Crossed rollers must not rub on each other, so a separator goes between each pair. Each bearing takes 36, or 72,000 a year.

Put the datum at the separator's middle, with z pointing from one roller to the next. The rollers are 6 mm across and 5.8 mm long, and their centres are 7.41 mm apart. The upper one's axis runs along y, the lower one's along x. The raceways round them form a channel 6 mm square.

The separator is pushed along by the rollers and carries none of the bearing's load. It must not tip over between them. It lives in grease, and goes in through a 9 mm hole.

At 72,000 a year a mould pays, and acetal slides well on steel in grease.

The piece is a disc of 4.6 mm with a cylindrical cup on each face, the two crossed at 90 degrees like their rollers. The cups have a radius of 3.2 mm against the rollers' 3, so a roller touches at the bottom and grease can get in beside it. The raised edges keep the spacer from tipping.

The web is 1.3 mm. Two roller radii and the web make 7.3 mm, which leaves about 0.1 mm free in each place. The rims stand about 1 mm above the web on each side, so the whole piece is 3.25 mm high. It has 0.7 mm a side in the channel when centred.

Each cup opens toward its own mould half, so the mould parts through the web and needs no slides.

The part in CadQuery (millimetres):

```python
"""Spacer. Lies along z between two crossed rollers, with a cup for each."""

import cadquery as cq

SPACER_D, SPACER_WEB, SPACER_CUP = 4.6, 1.3, 3.2  # the train has 3 mm of play, too little for a spacer to tip

reach = SPACER_WEB / 2 + SPACER_CUP
upper_cup = cq.Workplane("XZ").center(0, reach).circle(SPACER_CUP).extrude(SPACER_D, both=True)
lower_cup = cq.Workplane("YZ").center(0, -reach).circle(SPACER_CUP).extrude(SPACER_D, both=True)

spacer = (
    cq.Workplane("XY")
    .circle(SPACER_D / 2)
    .extrude(reach, both=True)
    .cut(upper_cup)
    .cut(lower_cup)
)

result = spacer
```
